- Tilting head that holds a propeller spindle and swings 45° each way between two posts.
- Datum: the pivot axis, along y; z points to the propeller.
- Posts lie from 11.5 to 16.5 mm either side of the middle. Their ends are rounded to 2.8 mm radius about the pivot.
- Shoulder screws, 3 mm in diameter, stand out to y = ±19.2 mm under 5 mm heads.
- Two flanged bearings, 3 x 8 x 3 mm, lie face to face from z = 6.9 to 12.9 mm, with 9.2 x 0.6 mm flanges at the outer ends. A 7 mm fork turns below z = 6.7 mm.
- A ball link with an M1.6 bolt has its centre at x = −10, y = 21, z = 7.2 mm. Its seat is at y = 19 mm. It pushes with up to 12.5 N.
- Landing: 6.7 N along z.
- 200 a year.

The yoke bridges the posts from outside, so the joint between them stays free. Its cheeks are 2.3 mm thick and run 0.2 mm from the posts. A recess of 3.1 mm radius clears their rounded ends.

The bridge is 5.6 x 2.5 mm. A landing bends it beside the ring with 3.35 N × 11.4 mm = 38 N mm, or 6.5 MPa, low for PA12. The lever on one cheek is 7 mm deep at its root. The link's 12.5 N, 7.2 mm out, gives 4.8 MPa of bending there, besides some twist.

A 13 mm ring, 6 mm high, holds the bearings from both sides. The lower flange sits in a 10 mm recess. The upper one has 0.3 mm under it, filled by the bond, so the bearings still meet if the ring prints up to 0.3 mm too high. Powder printing makes ring, bridge and lever in one piece. Bearing and pivot holes are printed slightly small and reamed. The lever's hole also prints some tenths small, too tight for the M1.6 bolt, and is drilled out to 1.8 mm.

The model, in build123d:

```python
"""Lower yoke."""

from build123d import *

POST_Y, POST_T, POST_W = 14, 5, 5.6
PIVOT_D, PIVOT_PLAY = 3, 0.1
REAM_STOCK = 0.02  # printed seats are drawn this much under their reamer; sintered holes come out some tenths smaller still
YOKE_HALF, CHEEK_T, CHEEK_DROP = 19, 2.3, 4
YOKE_W, YOKE_TOP, BRIDGE_T, KNUCKLE_Z, KNUCKLE_GAP = 5.6, 9, 2.5, 2, 0.3
RING_D, RING_Z = 13, 6
LEVER_L, LEVER_ROOT, LEVER_TIP = 12, 7, 3
LEVER_X, LEVER_Z, LEVER_HOLE = -10, 7.2, 1.8  # M1.6 bolt of the ball link on the lever
BEARING_D = 8
BEARING_W = 3
BEARING_FLANGE_T = 0.6
BEARING_BOND = 0.05  # their outer rings are bonded in the yoke
FLANGE_RECESS_D = 10  # the lower flange and the spindle's fork lie this wide in the ring
FLANGE_GAP = 0.3  # under the upper flange, filled by the bond: the bearings still butt if the ring prints up to this much too high
CROSS_Z = 2.8
FORK_DEPTH = 3.1
FORK_BASE = 0.8
SHOULDER_H = 0.2
FORK_FLOOR = CROSS_Z + FORK_DEPTH
FORK_TOP = FORK_FLOOR + FORK_BASE
BEARING_Z = FORK_TOP + SHOULDER_H
CLIP_Z = BEARING_Z + 2 * BEARING_W
RING_SEAT_Z, RING_TOP = BEARING_Z + BEARING_FLANGE_T, CLIP_Z - BEARING_FLANGE_T - FLANGE_GAP
UP = (Align.CENTER, Align.CENTER, Align.MIN)


def make_upper_yoke():
    with BuildPart() as yoke:
        with BuildSketch(Plane.YZ):
            with Locations((0, YOKE_TOP)):
                Rectangle(2 * YOKE_HALF, YOKE_TOP + CHEEK_DROP, align=(Align.CENTER, Align.MAX))
            with Locations((0, YOKE_TOP - BRIDGE_T)):
                Rectangle(2 * POST_Y - POST_T, YOKE_HALF, align=(Align.CENTER, Align.MAX), mode=Mode.SUBTRACT)
            with Locations((0, KNUCKLE_Z)):
                Rectangle(2 * (YOKE_HALF - CHEEK_T), YOKE_HALF, align=(Align.CENTER, Align.MAX), mode=Mode.SUBTRACT)
        extrude(amount=YOKE_W / 2, both=True)
        Cylinder(POST_W / 2 + KNUCKLE_GAP, 2 * (YOKE_HALF - CHEEK_T), rotation=(90, 0, 0), mode=Mode.SUBTRACT)
        with BuildSketch(Plane.XZ.offset(YOKE_HALF)):  # lever for the pushrod
            Polygon((-YOKE_W / 2, YOKE_TOP), (-LEVER_L, YOKE_TOP), (-LEVER_L, YOKE_TOP - LEVER_TIP), (-YOKE_W / 2, YOKE_TOP - LEVER_ROOT), align=None)
            with Locations((LEVER_X, LEVER_Z)):
                Circle(LEVER_HOLE / 2, mode=Mode.SUBTRACT)
        extrude(amount=-CHEEK_T)
        with Locations((0, 0, RING_Z)):
            Cylinder(RING_D / 2, RING_TOP - RING_Z, align=UP)
            Cylinder((BEARING_D + BEARING_BOND - REAM_STOCK) / 2, RING_TOP, align=UP, mode=Mode.SUBTRACT)
            Cylinder(FLANGE_RECESS_D / 2, RING_SEAT_Z - RING_Z, align=UP, mode=Mode.SUBTRACT)
        chamfer([yoke.edges().filter_by(GeomType.CIRCLE).filter_by_position(Axis.Z, z - 0.01, z + 0.01).sort_by(SortBy.RADIUS)[0] for z in (RING_SEAT_Z, RING_TOP)], 0.2)
        Cylinder((PIVOT_D + PIVOT_PLAY - REAM_STOCK) / 2, 2 * YOKE_HALF, rotation=(90, 0, 0), mode=Mode.SUBTRACT)
    return yoke.part


upper = make_upper_yoke()
with BuildPart() as yoke:
    add(mirror(upper, about=Plane.XZ, mode=Mode.PRIVATE))

result = yoke.part
```
